This is the removable lid of a sealed 400 kVA transformer, outdoors; 300 a year. The tank rim, 786 x 1,136 mm, lies 6 mm below your underside; keep rain off that joint. Positions from mid-lid, (x, y) in mm:
- 36 M12 rim bolts on 720 x 1,070, evenly spaced: 12 along y, 8 along x.
- HV bushings, 74 holes: x 140; y -286, 60, 406.
- LV bushings, 577 A each, 45 holes: x -200; y -155, 0, 155, 310.
- Tap gland M30 (36, -145); its 8 mm dowel (36, -109).
- Gauge, 30 bore (-172, 470).
- Filler neck, 72 spigot (52, -24); three 12 mm post spigots round it on a 106 circle, the first toward +x.
- Thermometer pocket, 22 (190, -98).

Tank walls stand at x ±328; a stiffening rib runs beneath at x -60. Inside pressure reaches 32 kPa. Lugs near (±236, ±434) lift the filled unit, at most 2,300 kg; hangers at (±200, ±435) carry its core.

Most of this part is a hole pattern in a plate that must stay flat under pressure. I laser-cut it from 8 mm S235, with every hole in the same cut, and fold down all four edges.

The widest strip spans 388 mm from rib to wall. Taken as fixed at the rib and free to tilt at the wall, it reaches 0.75 x 0.032 x 388² / 8² = 56 MPa.

The lid measures 820 x 1,160 mm. Its skirt, 35 mm deep from the top face, hangs 21 mm below the rim's top, so rain drips off outside the gasket. It clears the rim by 9 mm along the sides and 4 mm at the ends. The folds stop 18 mm short of each corner, which leaves room for weld-in corners.

Steel closed round a single 577 A stem would heat. A 6 mm slot therefore joins the four LV holes, to be filled with stainless strips.

Bolt holes are 14 mm. Welded-in spigots get 0.5 mm of play, but the dowel that sets the tap dial gets only 0.2.

CAD program (FreeCAD, mm):

```python
"""Cover. Its top lies on z = 0."""

import math
import FreeCAD as App
import Part
from FreeCAD import Vector

TANK_X, TANK_Y = 328, 503  # from the middle to the walls' outer faces
COVER_X = 410
COVER_Y = 580
COVER_T, COVER_BEND, SKIRT = 8, 10, 35
COVER_R = COVER_BEND + COVER_T
SPIGOT_PLAY = 0.5
BOLT_OUT, BOLT_HOLE, BOLTS_LONG, BOLTS_SHORT = 32, 14, 12, 8
BOLT_X, BOLT_Y = TANK_X + BOLT_OUT, TANK_Y + BOLT_OUT
BOLT_YS = [BOLT_Y * (2 * i / (BOLTS_LONG - 1) - 1) for i in range(BOLTS_LONG)]
BOLT_XS = [BOLT_X * (2 * i / (BOLTS_SHORT - 1) - 1) for i in range(BOLTS_SHORT)]
BOLTS = [(s * BOLT_X, y) for s in (-1, 1) for y in BOLT_YS] + [(x, s * BOLT_Y) for s in (-1, 1) for x in BOLT_XS[1:-1]]
HV_X, HV_MIDDLE, HV_PITCH = 140, 60, 346
HV_YS = [HV_MIDDLE + i * HV_PITCH for i in (-1, 0, 1)]
HV_HOLE = 74
LV_X, LV_PITCH, LV_HOLE = -200, 155, 45  # tank hole of a 1 kV, 630 A bushing
LV_YS = [i * LV_PITCH for i in (-1, 0, 1, 2)]  # the neutral, then phases U, V and W in the order of the HV bushings
SLIT_W = 6  # a stainless strip parts the steel between the LV stems
GAUGE_X = -172
GAUGE_Y = 470
GAUGE_HOLE = 30
FILLER_X = 52
FILLER_Y = -24
NECK_SPIGOT, POST_SPIGOT = 72, 12  # the turned feet of the filler neck and its posts, set through the cover and welded under it
DOG_CIRCLE = 106
DOGS = 3
DOG_ANGLES = [i * 360 / DOGS for i in range(DOGS)]
POSTS = [(FILLER_X + DOG_CIRCLE / 2 * math.cos(math.radians(a)), FILLER_Y + DOG_CIRCLE / 2 * math.sin(math.radians(a))) for a in DOG_ANGLES]
POCKET_X = 190
POCKET_Y = -98
POCKET_D = 22
TAP_X, TAP_Y, TAP_HOLE = 36, -145, 31
DOWEL_R = 36
DOWEL_HOLE = 8.2


def channel(half, depth, t, radius, reach):
    """A U folded down with its back on z = 0, by its outside sizes, reaching that far each way along y."""
    outer = radius + t
    inside = half - t
    c = half - outer  # the bends' centres lie at x = -c and c, z = -outer
    k = math.sqrt(0.5)

    def at(x, z):
        return Vector(x, -reach, z)

    def line(a, b):
        return Part.LineSegment(at(*a), at(*b)).toShape()

    def arc(a, b, d):
        return Part.Arc(at(*a), at(*b), at(*d)).toShape()

    section = Part.Wire([
        line((-half, -depth), (-half, -outer)),
        arc((-half, -outer), (-c - outer * k, -outer + outer * k), (-c, 0)),
        line((-c, 0), (c, 0)),
        arc((c, 0), (c + outer * k, -outer + outer * k), (half, -outer)),
        line((half, -outer), (half, -depth)),
        line((half, -depth), (inside, -depth)),
        line((inside, -depth), (inside, -outer)),
        arc((inside, -outer), (c + radius * k, -outer + radius * k), (c, -t)),
        line((c, -t), (-c, -t)),
        arc((-c, -t), (-c - radius * k, -outer + radius * k), (-inside, -outer)),
        line((-inside, -outer), (-inside, -depth)),
        line((-inside, -depth), (-half, -depth)),
    ])
    return Part.Face(section).extrude(Vector(0, 2 * reach, 0))


holes = [(HV_HOLE, [(HV_X, y) for y in HV_YS]), (LV_HOLE, [(LV_X, y) for y in LV_YS]), (BOLT_HOLE, BOLTS), (TAP_HOLE, [(TAP_X, TAP_Y)]), (DOWEL_HOLE, [(TAP_X, TAP_Y + DOWEL_R)]),
         (GAUGE_HOLE, [(GAUGE_X, GAUGE_Y)]), (NECK_SPIGOT + SPIGOT_PLAY, [(FILLER_X, FILLER_Y)]), (POST_SPIGOT + SPIGOT_PLAY, POSTS), (POCKET_D + SPIGOT_PLAY, [(POCKET_X, POCKET_Y)])]

cover = channel(COVER_X, SKIRT, COVER_T, COVER_BEND, COVER_Y - COVER_R)
ends = channel(COVER_Y, SKIRT, COVER_T, COVER_BEND, COVER_X - COVER_R)
ends.rotate(Vector(0, 0, 0), Vector(0, 0, 1), 90)
cover = cover.fuse(ends).removeSplitter()

cutters = [Part.makeCylinder(d / 2, COVER_T, Vector(x, y, -COVER_T)) for d, places in holes for x, y in places]
cutters.append(Part.makeBox(SLIT_W, LV_YS[-1] - LV_YS[0], COVER_T, Vector(LV_X - SLIT_W / 2, LV_YS[0], -COVER_T)))

result = cover.cut(cutters).removeSplitter()
Part.show(result)
```
